Design the middle one of three telescopic tubes in a music stand's column. It slides in a tube with a 16.6 mm bore, 405 mm long, and a 12 mm tube slides in it. Both gaps hold moulded half-sleeves at least 0.6 mm thick, and all tubes have 0.06 mm of powder coat outside. From this tube's foot, its own two sleeves locate by 3.7 mm pips at 10 and 40 mm, at 90 and 270 degrees. Collapsed, the foot rests 12 mm above the outer tube's foot; the outer tube's collar then covers 17 mm above its end, and a second collar takes the top 15 mm of this tube. That one locks with a barb in a 5 mm hole, 5 mm from the top at 65 degrees. At full height 50 mm stays inside. Bending reaches 6 N m. Yearly quantity: 60,000.

Two gaps squeeze this tube from both sides. Outside, 16.6 mm less two sleeves, play and coat leaves 15 mm. Inside, a coated 12 mm tube with its sleeves and play needs 13.6 mm. So the tube is 15 x 0.7 mm.

Such a thin wall asks for steel, here S355. The weakest section is at the sleeve holes, which take 4 mm out of both sides and leave a modulus of about 69 mm³: 6 N m gives 87 MPa.

Collapsed, a length of 450 mm stands 57 mm out of the outer tube. The two collars use 17 + 15 mm of that, and 25 mm is left between them.

The tube is sawn from stock, drilled in a jig and powder coated. The holes for the pips are 4 mm, which leaves room for the coat, and the barb's hole is 5 mm.

The part in CadQuery (millimetres):

```python
"""Middle tube."""

from math import cos, radians, sin
import cadquery as cq

MIDDLE_D = 15
OUTER_WALL = 0.7
MIDDLE_L = 450
PIP_UPS = (10, 40)
PIP_HOLE = 4
BARB_DOWN = 5
BARB_HOLE = 5
UPPER_TURN = -115
SHELL_TURNS = (90, 270)
PIP_HOLES = [(turn, z, PIP_HOLE) for turn in SHELL_TURNS for z in PIP_UPS]
MIDDLE_HOLES = PIP_HOLES + [(UPPER_TURN + 180, MIDDLE_L - BARB_DOWN, BARB_HOLE)]


def radial(turn, z):
    """A plane through the column's axis, facing the way of turn."""
    return cq.Plane(
        origin=(0, 0, z),
        xDir=(0, 0, 1),
        normal=(cos(radians(turn)), sin(radians(turn)), 0),
    )


d = MIDDLE_D
wall = OUTER_WALL
length = MIDDLE_L
holes = MIDDLE_HOLES

piece = cq.Workplane("XY").circle(d / 2).circle(d / 2 - wall).extrude(length)
for turn, z, hole_d in holes:
    piece = piece.cut(cq.Workplane(radial(turn, z)).circle(hole_d / 2).extrude(d))

result = piece
```
